We need the pin that steers a plug-in electrical drawer onto its bus bars. It stands on the drawer's back panel and enters a hole, made for a 14 mm pin, in the cabinet's bus barrier.

Datum: the floor of a round recess in the panel's rear face, 23 mm across. The sheet there is 2 mm thick with an 8.2 mm hole. The panel's front side is free around the hole.

The first electrical contact reaches 94 mm behind the datum, and the pin must lead it. Stay within 115 mm. The drawer can arrive 4 mm off centre. Other parts carry its weight; allow 50 N sideways at the tip. The pin must never work loose. Dry indoor cabinet, 2,000 a year.

The pin has to arrive first, gather 4 mm of error and stay tight for good. At 102 mm long it leads the first contact by 8 mm. The last 12 mm taper from 14 to 5 mm, so the point finds the hole from 4.5 mm off centre.

It is turned from S235, which is soft enough to rivet. A 14 mm shoulder sits on the recess floor, an 8 mm spigot passes through the sheet, and its end is riveted to a head 10.5 mm across and 4.5 mm high. That leaves no thread to loosen. If the spigot took the whole side load, it would see 50 x 102 / 50 = about 100 MPa, under half of the steel's yield. Zinc plating protects it in the cabinet.

The part in CadQuery (millimetres):

```python
"""Guide pin. Enters the cabinet's bus barrier ahead of the stabs and centres them on the bars; as riveted."""

import cadquery as cq

FRAME_T = 2
LEAD_IN = 0.5
PIN_SET = (10.5, 4.5)  # the guide pin's riveted end on the boss: across, high
PIN_D, PIN_L, PIN_SPIGOT, PIN_POINT = 14, 102, 8, (5, 12)  # the point: across its tip, long


def guide_pin(end_d, end_h):
    """Origin: its shoulder, in the hollow of the panel's boss."""
    end_z = -FRAME_T - end_h
    return (
        cq.Workplane("XZ")
        .polyline([
            (0, end_z),
            (end_d / 2 - LEAD_IN, end_z),
            (end_d / 2, end_z + LEAD_IN),
            (end_d / 2, -FRAME_T),
            (PIN_SPIGOT / 2, -FRAME_T),
            (PIN_SPIGOT / 2, 0),
            (PIN_D / 2, 0),
            (PIN_D / 2, PIN_L - PIN_POINT[1]),
            (PIN_POINT[0] / 2, PIN_L),
            (0, PIN_L),
        ])
        .close()
        .revolve(360, (0, 0, 0), (0, 1, 0))
    )


result = guide_pin(*PIN_SET)
```
